- Job: hold a small upright gearmotor up against the deck it hangs from, and keep fluff off it. One per toy, 50,000 toys a year.
- Heights from the floor, plan sizes from the motor's axis.
- Motor: 12 mm along X, 10 mm along Y, 10 g. Its rear face is at 10.8 mm. From it stand a 5 mm bearing, 1 mm long, and two terminals at x ±4 mm, 3 mm long.
- Deck: a pocket round the motor's upper part, about 15 x 13 mm outside, ends at 24 mm. Two 4.7 mm bosses at x ±13 mm end at 28 mm and take 2.2 x 6.5 mm screws from below.
- Other drives lie on both sides, beyond x ±14 mm and up to 18.9 mm. The shell's floor is at 5.4 mm.
- Load: the motor's weight, also in a parcel drop, and part of its 0.12 N m stall torque.

The motor needs support at its rear face, but the space there is narrow and the screws sit higher up and further out. That gives a deep cup under a wide flange.

The cup is 1.6 mm ABS with 0.15 mm of play a side at its bottom, where the motor's rear face rests. A window of 10 x 5.6 mm lets the bearing and terminals through.

The flange, 40 x 18 mm, has its underside at 19.9 mm, so it passes 1 mm above the neighbouring drives. Its rim rises to 25 mm, past the lower edge of the deck's pocket, which leaves fluff no straight way to the gears.

Two wells climb from the flange to the bosses at 28 mm. They sink the screw heads, so the screws reach 4.9 mm into the bosses. All of it draws in one direction.

The part in build123d (millimetres):

```python
"""Motor cover."""

import math
from build123d import *

DRAFT = 1
RIB_DRAFT = 0.6
WALL = 2
RIB = 1.4
COVE = 0.6  # in inside corners
ROOT = 0.5  # how far a rib or boss is sunk into its wall
SMALL_CLEAR = 2.5
BAND_Z = 42.5
PORT_H = 12
MOUTH_STEP = 0.3  # BAND_Z to CHAMBER_FLOOR only lead to DECK_Z, the deck's underside, where the motor's front lies
MOUTH_H = PORT_H - 2 * MOUTH_STEP
CHAMBER_FLOOR = BAND_Z - MOUTH_H / 2
DECK_Z = CHAMBER_FLOOR - WALL
MOTOR_W = 12
MOTOR_H = 10
GEARBOX_L = 9
CAN_L = 15
TERMINAL_X = 4
MOTOR_L = GEARBOX_L + CAN_L
MOTOR_PLAY = 0.15
COVER_WALL, COVER_L, COVER_W, COVER_Z, COVER_RIM = 1.6, 40, 18, 21.5, 25
COVER_SCREWS, COVER_SEAT_Z, COVER_WELL_D = [(-13, 0), (13, 0)], 28, 4.8


def lean(height, draft=DRAFT):
    return abs(height) * math.tan(math.radians(draft))


def turned(points):
    """A solid of revolution about Z from (r, z) corners."""
    with BuildPart() as body:
        with BuildSketch(Plane.XZ):
            with BuildLine():
                Polyline(*points, close=True)
            make_face()
        revolve(axis=Axis.Z)
    return body.part


def post(d, root, tip, draft=RIB_DRAFT, chamfer=0):
    """A drafted round post, or the room of a hole, that is d across at its tip."""
    end = [(d / 2, tip - math.copysign(chamfer, tip - root)), (d / 2 - chamfer, tip)] if chamfer else [(d / 2, tip)]
    return turned([(0, root), (d / 2 + lean(tip - root, draft), root), *end, (0, tip)])


def drafted(sketch, root, tip, draft=RIB_DRAFT):
    """The sketch, lying at height root, drawn to height tip with draft."""
    prism = Solid.extrude(sketch.faces()[0], (0, 0, abs(tip - root)))
    solid = prism.draft(prism.faces().sort_by(Axis.Z)[1:-1], Plane.XY, draft)
    return (solid if tip > root else solid.mirror(Plane.XY)).moved(Location((0, 0, root)))


def block(x0, x1, y0, y1, root, tip, draft=RIB_DRAFT, corner=0):
    """A drafted rib or pocket, with its sizes at the root."""
    with BuildSketch() as plan:
        with Locations(((x0 + x1) / 2, (y0 + y1) / 2)):
            RectangleRounded(x1 - x0, y1 - y0, corner) if corner else Rectangle(x1 - x0, y1 - y0)
    return drafted(plan.sketch, root, tip, draft)


def centred(length, width, root, tip, draft=RIB_DRAFT, corner=0):
    return block(-length / 2, length / 2, -width / 2, width / 2, root, tip, draft, corner)


def level_edges(builder, z):
    return builder.edges().filter_by(lambda edge: all(abs((edge @ t).Z - z) < 0.01 for t in (0, 0.5, 1)))


def cover_room(grow=0.0):
    """The inside of the cover: a rimmed flange and a cup round the motor."""
    gap = 2 * (MOTOR_PLAY + lean(COVER_Z - DECK_Z + MOTOR_L, RIB_DRAFT) + grow)
    inset = COVER_WALL - grow
    with BuildPart() as room:
        add(centred(COVER_L - 2 * inset, COVER_W - 2 * inset, COVER_RIM, COVER_Z - grow, DRAFT, 3 + grow))
        fillet(level_edges(room, COVER_Z - grow), COVE + grow)
        add(centred(MOTOR_W + gap, MOTOR_H + gap, COVER_Z - grow, DECK_Z - MOTOR_L - grow, corner=1 + grow))
    return room.part


seat = DECK_Z - MOTOR_L
with BuildPart() as cover:
    add(cover_room(COVER_WALL))
    add(cover_room(), mode=Mode.SUBTRACT)
    add(centred(2 * TERMINAL_X + 2, 5.6, seat - COVER_WALL, seat, corner=1), mode=Mode.SUBTRACT)  # terminals and rear bearing
    with Locations(*COVER_SCREWS):  # wells that rise to the deck's bosses
        add(post(COVER_WELL_D + 2 * RIB, COVER_Z - ROOT, COVER_SEAT_Z))
        add(post(COVER_WELL_D, COVER_Z - COVER_WALL, COVER_SEAT_Z - COVER_WALL), mode=Mode.SUBTRACT)
        add(post(SMALL_CLEAR, COVER_SEAT_Z, COVER_SEAT_Z - COVER_WALL, 0), mode=Mode.SUBTRACT)

result = cover.part
```
